Each motor controller on a spray drone has a status light, which shines out through a hole in its finned metal housing. The ground crew reads its colour from a few metres away before take-off. We need the cover for that hole.

- The hole is 10 mm across, in a flat land 29 mm wide and 66 mm long. It lies on the land's centreline, 16 mm from the middle of its length.
- The light must show as a glowing patch, not as a point that can be seen only from straight ahead.
- The cover keeps rain, dust and spray out of the hole. It carries no load beyond a wipe with a cloth.
- It sits in full sun on a warm housing.
- Yearly need: 1,600.

A point of light has to become a patch, so the cover is opal acrylic, which scatters the light over the hole and stands up to sun. The rest of the cover lies on metal, so the patch that glows is little wider than the hole's 10 mm. From 5 m that is 7 minutes of arc, and the eye resolves about one, so it still shows as a patch. It is flat, so it is laser cut from 1.5 mm sheet and needs no tool.

It is 34 mm long and about 26 mm wide at its middle, centred on the hole. That stays inside the 29 mm land and reaches just to the land's nearer end. Around the 10 mm hole it leaves at least 8 mm of flat face for the adhesive, which holds the cover and seals it, so there are no screw holes to leak or crack.

The ends narrow to 22 mm, and all corners are rounded.

The part in CadQuery (millimetres):

```python
"""Status window."""

import cadquery as cq

WINDOW_T = 1.5
WINDOW_CORNERS = [(11, -17), (13.5, 0), (11, 17), (-11, 17), (-13.5, 0), (-11, -17)]

window = (
    cq.Workplane("XY")
    .polyline(WINDOW_CORNERS)
    .close()
    .extrude(WINDOW_T)
    .edges("|Z and (>Y or <Y)")
    .fillet(2)
    .edges("|Z and (>X or <X)")
    .fillet(30)
)

result = window
```
